Each motor tooth needs a rear cap that guides its coil and also presents the two wire ends to a circuit board. z starts at the steel's end face; heights are from the motor axis.

Two round brass pins, 0.8 x 5.3, stand at x ±1.9, height 13.85, from z 1.6 to 6.9. The wire, 0.71, is wrapped twice round each and soldered. The board's front face rests at z 5.6. A rotor of 13.95 radius turns in the bore and ends at z 0; keep 1 mm behind it. Neighbouring caps follow every 30°.

The tooth is 3.5 wide, its shoe 4.8, with a locating slot 3 x 1 x 1.05 at height 21. Flank papers, 0.18 thick, stand out 0.4. The coil lies between heights 14.93 and 25.62 and builds up 2.0 to 4.6. The wound tooth is pressed into the yoke from the rear, front cap first: the front cap's outer end must pass a yoke slot 2.85 wide and 1 deep, while this cap stays behind the yoke. Twelve a motor, 600,000 a year.

Soldering heat reaches the plastic through the pins, so I use PPS-GF40, injection-moulded round them.

The pins sit in a block on the bore side, 6.2 wide, from height 12.8 to 14.93. It overhangs the bore, so it starts at z 1 to clear the turning rotor. It ends at z 3.1: the pins are held over 1.5, and 2.5 stays free below the board for the wraps. At 30° spacing, neighbouring blocks keep about 0.6 apart.

A post, 1 x 1.6, stands between the pins up to z 5.6 and carries the board, so the solder joints don't set its height.

The rest guides the wire. A saddle 1 high covers the papers' ends, a cheek rises to 3.1 and an outer horn to 5.6. The horn is 2.6 wide, the same as on the front cap, which has to pass the yoke's slot. A tenon with 0.04 play locates the cap on the tooth.

The model, in FreeCAD:

```python
"""Terminal cap. The rear end cap: it also holds the coil's two pins, and has a post for the connection board."""

import math

import FreeCAD as App
import Part
from FreeCAD import Vector

MOULD_DRAFT = 0.5
BORE_D = 28.6
STACK_Z = 14.3
SHEET = 0.35
SHEETS = 70
STACK_L = SHEET * SHEETS
STACK_END_Z = STACK_Z + STACK_L
TOOTH_W, SHOE_W, SHOE_Y, YOKE_Y = 3.5, 4.8, 14.75, 25.8
LINER_T, LINER_OUT = 0.18, 0.4  # aramid paper lines the slots, and stands out at both ends of the stack
SADDLE_H, CHEEK_H, HORN = 1, 3.1, (2.6, 0.8)  # an end cap carries the turns on its saddle, between cheek and horn
TENON = (3, 1)
TENON_Y = 21
TENON_H = 0.85
TENON_PLAY = 0.04
COIL_Y = (SHOE_Y + LINER_T, YOKE_Y - LINER_T)
BUILD = 4.6
OVERHANG = SADDLE_H + BUILD
PIN_BLOCK_Y, PIN_BLOCK_W, PIN_BLOCK_LIFT = 12.8, 6.2, 1  # the terminals stand at the bore, far from the frame
COIL_PINS, COIL_PIN_D, COIL_PIN_L = [(1.9, 13.85), (-1.9, 13.85)], 0.8, 5.3
LINK_Z = STACK_END_Z + OVERHANG
LINK_T = 0.8
TAIL_Z = LINK_Z + LINK_T + 0.5
PIN_CHAMFER = 0.15


def tooth_section(shoe_y, root_y, z0, z1):
    height = z1 - z0
    root = Part.makeBox(TOOTH_W, root_y, height, Vector(-TOOTH_W / 2, 0, z0))
    shoe = Part.makeBox(SHOE_W, shoe_y, height, Vector(-SHOE_W / 2, 0, z0))
    bore = Part.makeCylinder(BORE_D / 2, height, Vector(0, 0, z0))
    return root.fuse(shoe).cut(bore)


def tenon(height, play=0):
    """Locates an end cap in the tooth's last three sheets; z = 0 is the end of the stack."""
    length, width = [size - play for size in TENON]
    r = width / 2
    y0, y1 = TENON_Y - length / 2 + r, TENON_Y + length / 2 - r
    outline = [
        Part.LineSegment(Vector(r, y0, 0), Vector(r, y1, 0)),
        Part.Arc(Vector(r, y1, 0), Vector(0, y1 + r, 0), Vector(-r, y1, 0)),
        Part.LineSegment(Vector(-r, y1, 0), Vector(-r, y0, 0)),
        Part.Arc(Vector(-r, y0, 0), Vector(0, y0 - r, 0), Vector(r, y0, 0)),
    ]
    face = Part.Face(Part.Wire([curve.toShape() for curve in outline]))
    return face.extrude(Vector(0, 0, -height))


def make_saddle():
    inner, outer = COIL_Y
    x = TOOTH_W / 2 + LINER_T
    r = SADDLE_H - LINER_OUT
    flat = x - r
    mid = r * math.sqrt(0.5)
    outline = [
        Part.LineSegment(Vector(-x, inner, LINER_OUT), Vector(x, inner, LINER_OUT)),
        Part.Arc(
            Vector(x, inner, LINER_OUT),
            Vector(flat + mid, inner, LINER_OUT + mid),
            Vector(flat, inner, SADDLE_H),
        ),
        Part.LineSegment(Vector(flat, inner, SADDLE_H), Vector(-flat, inner, SADDLE_H)),
        Part.Arc(
            Vector(-flat, inner, SADDLE_H),
            Vector(-flat - mid, inner, LINER_OUT + mid),
            Vector(-x, inner, LINER_OUT),
        ),
    ]
    face = Part.Face(Part.Wire([curve.toShape() for curve in outline]))
    return face.extrude(Vector(0, outer - inner, 0))


def horn_outline(z, inset=0):
    x = HORN[0] / 2 - inset
    y0, y1 = COIL_Y[1] + inset, COIL_Y[1] + HORN[1] - inset
    return Part.makePolygon([
        Vector(-x, y0, z),
        Vector(x, y0, z),
        Vector(x, y1, z),
        Vector(-x, y1, z),
        Vector(-x, y0, z),
    ])


def make_end_cap():
    """It traps the liners' ends; its horn is the same as the front cap's, which passes through the yoke's dovetail; z = 0 is the end of the stack."""
    inner, outer = COIL_Y
    saddle = make_saddle()
    tooth = tooth_section(SHOE_Y, outer, 0, LINER_OUT)
    cheek = tooth_section(inner, inner, LINER_OUT, CHEEK_H)
    horn_root = Part.Face(horn_outline(0)).extrude(Vector(0, 0, SADDLE_H))
    inset = BUILD * math.tan(math.radians(MOULD_DRAFT))
    horn = Part.makeLoft([horn_outline(SADDLE_H), horn_outline(OVERHANG, inset)], True, True)
    peg = tenon(TENON_H, TENON_PLAY)
    return tooth.multiFuse([saddle, cheek, horn_root, horn, peg]).removeSplitter()


def make_coil_pin():
    pin = Part.makeCylinder(COIL_PIN_D / 2, COIL_PIN_L)
    return pin.makeChamfer(PIN_CHAMFER, [e for e in pin.Edges if isinstance(e.Curve, Part.Circle)])


COIL_PIN_SEATS = [Vector(x, y, TAIL_Z - STACK_END_Z - COIL_PIN_L) for x, y in COIL_PINS]

inner = COIL_Y[0]
pin_block = Part.makeBox(
    PIN_BLOCK_W, inner - PIN_BLOCK_Y, CHEEK_H - PIN_BLOCK_LIFT, Vector(-PIN_BLOCK_W / 2, PIN_BLOCK_Y, PIN_BLOCK_LIFT)
)
post = Part.makeBox(1, 1.6, OVERHANG - PIN_BLOCK_LIFT, Vector(-0.5, inner - 1.6, PIN_BLOCK_LIFT))
cap = make_end_cap().multiFuse([pin_block, post]).removeSplitter()
for seat in COIL_PIN_SEATS:
    cap = cap.cut(make_coil_pin().translated(seat))

result = cap
Part.show(result)
```
